We light the lake bed with two small lamps per vehicle, so this housing is needed 80 times a year. It works in fresh water at 1.5 MPa.

Inside goes an LED module, 18 mm across and 3.8 high, of 6 W, glued to a flat floor. In front lies a clear pane, 30 mm across and 5 thick. A ring with an M32 x 1 inner thread, 6 mm long, presses the pane back against the housing, which has to seal there.

At the rear, on the axis, a cable gland screws in: M10 x 1, stud 7 mm long, with a seal on its face. Two thin wires run on to the module.

The lamp lies in a saddle with a hollow of 34 mm diameter, 12 mm long. An M5 screw comes through the middle of the saddle and reaches 7 mm into the housing. No water may follow it.

Six watts have to reach the water, so the housing is aluminium and the module sits straight on its metal floor. I turn it from bar, 34 mm across to lie in the saddle.

The body is nearly solid, which settles the pressure and leaves room for blind threads. The side screw's M5 thread is 8.2 mm deep, and its drill point ends about 3 mm short of the 4 mm wire bore, so no water follows the screw. It stands 16 mm from the rear face, ahead of the gland's port.

The front steps down to the M32 x 1 thread, with a relief behind it. The cavity is 19 mm across and 5 deep, which clears the module by 1.2 mm. Round it lies a face groove, 21 to 26 mm across and 1.5 deep. A 2 mm O-ring is squeezed by a quarter there, and outside pressure pushes the pane harder on to it.

CAD program (build123d, mm):

```python
"""Lamp body."""

from typing import NamedTuple
from build123d import *

class Thread(NamedTuple):
    """A tapped hole, drilled three pitches deeper than its thread, or through that much metal."""

    d: float
    pitch: float
    depth: float
    through: float = 0

    @property
    def drilled(self):
        return self.through or self.depth + 3 * self.pitch


def at(point, normal, across=None):
    """A place on a face, with its z along the face's normal."""
    return Plane(origin=point, x_dir=across, z_dir=normal).location


DOWN = (0, 0, -1)
PORT_THREAD = Thread(10, 1, 8.5)  # M10 x 1 port for a penetrator
GLAND = 1.5
LAMP_D, LAMP_SHOULDER, LAMP_FLOOR, LAMP_FACE, LAMP_CAVITY, LAMP_WIRE = 34, 22, 27, 32, 19, 4
LAMP_SCREW_Z, LAMP_THREAD = 16, Thread(5, 0.8, 8.2)
LAMP_RING, LAMP_GROOVE_W = 21, 2.5
BEZEL_THREAD = 32


def half_section(*points):
    """A turned outline, as (radius, z)."""
    return Face(Wire.make_polygon([(r, 0, z) for r, z in points]))


def drill(d, depth):
    """A blind hole with its drill point, down from each current location."""
    add(Solid.revolve(half_section((0, 1), (d / 2, 1), (d / 2, -depth), (0, -depth - 0.3 * d)), 360, Axis.Z), mode=Mode.SUBTRACT)


def tap(thread):
    drill(thread.d - thread.pitch, thread.drilled)
    Hole(thread.d / 2, thread.depth)


def flange(d, t):
    return [(0, 0), (d / 2 - 0.8, 0), (d / 2, 0.8), (d / 2, t)]


def outer_face(*points):
    return [at((*p, 0), DOWN, (1, 0, 0)) for p in points]


LAMP_SEAT = at((LAMP_D / 2, 0, LAMP_SCREW_Z), (1, 0, 0))

thread = BEZEL_THREAD / 2
with BuildPart() as body:
    revolve(half_section(*flange(LAMP_D, LAMP_SHOULDER), (thread - 0.8, LAMP_SHOULDER), (thread - 0.8, LAMP_SHOULDER + 2), (thread, LAMP_SHOULDER + 2), (thread, LAMP_FACE - 0.8),
                         (thread - 0.8, LAMP_FACE), (LAMP_CAVITY / 2, LAMP_FACE), (LAMP_CAVITY / 2, LAMP_FLOOR), (0, LAMP_FLOOR)), Axis.Z)
    with BuildSketch(Plane.XY.offset(LAMP_FACE)):  # face seal under the pane
        Circle(LAMP_RING / 2 + LAMP_GROOVE_W)
        Circle(LAMP_RING / 2, mode=Mode.SUBTRACT)
    extrude(amount=-GLAND, mode=Mode.SUBTRACT)
    Hole(LAMP_WIRE / 2)
    with Locations(*outer_face((0, 0))):
        tap(PORT_THREAD)
    with Locations(LAMP_SEAT):
        tap(LAMP_THREAD)

result = body.part
```
